The drive bay of a driverless warehouse truck needs an outer wall at the end away from the forks. Take x from that wall's outer face toward the forks, y from the middle line and z from the floor: it meets a 25 mm deck (z 395 to 420, front edge at x = 8, corners of 56 mm radius) and two 8 mm side plates with outer faces at y = ±515 and front edges at x = 92 (above z = 420 they reach forward to x = 64 and stand on the wall's top edge), while a plastic hood follows its outline 1 mm above z = 420. Safety scanners reach up to z = 181 under both corners, a bumper's rib tops out at z = 117 between y = ±290, and two lugs at y = -148 and -102 bring part of a 35 kN cylinder's push to its inner face. It is used indoors, takes knocks from pallets, and 200 are needed a year.

The wall has to close three sides, follow the deck's round corners and take knocks. One strip of 8 mm S235, laser-cut and bent on the brake into a U, does this without a press tool.

- The inner bend radius is 56 mm, so the strip lies against the deck's corners. Outside that gives 64 mm.
- Its ends run back to x = 92 and meet the side plates edge to edge. With the same 8 mm thickness, both faces are flush for welding.
- The top edge is level with the deck at z = 420, just under the hood.
- The lower edge is at z = 183, which leaves 2 mm over the scanners.
- A tongue, 110 mm wide between y = -290 and -180, goes down to z = 120. It stays 3 mm above the bumper's rib.

The lugs' push goes into a full-height wall of 237 mm that is welded to the deck along its top. Hands meet the edges, so these are broken by grinding.

The part in FreeCAD (millimetres):

```python
"""Skirt."""

import FreeCAD as App
import Part
from FreeCAD import Vector

HALF_WIDTH = 515
SIDE_T = 8  # side plates and skirt
SKIRT_R, SKIRT_END, SKIRT_EDGE = 64, 92, 183
SKIRT_TONGUE = (-290, -180, 120)  # from, to and lower edge of the tongue
DECK_TOP = 420


def block(x0, x1, y0, y1, z0, z1):
    return Part.makeBox(x1 - x0, y1 - y0, z1 - z0, Vector(x0, y0, z0))


def rounded_block(x0, x1, half_width, r):
    """A block of the skirt's height with its two upright edges at x0 rounded."""
    body = block(x0, x1, -half_width, half_width, SKIRT_EDGE, DECK_TOP)
    edges = [e for e in body.Edges
             if abs(e.CenterOfMass.x - x0) < 0.01 and e.BoundBox.YLength < 0.01]
    return body.makeFillet(r, edges)


outer = rounded_block(0, SKIRT_END, HALF_WIDTH, SKIRT_R)
inner = rounded_block(SIDE_T, SKIRT_END + 10, HALF_WIDTH - SIDE_T, SKIRT_R - SIDE_T)
skirt = outer.cut(inner)
skirt = skirt.fuse(block(0, SIDE_T, *SKIRT_TONGUE, SKIRT_EDGE)).removeSplitter()

result = skirt
Part.show(result)
```
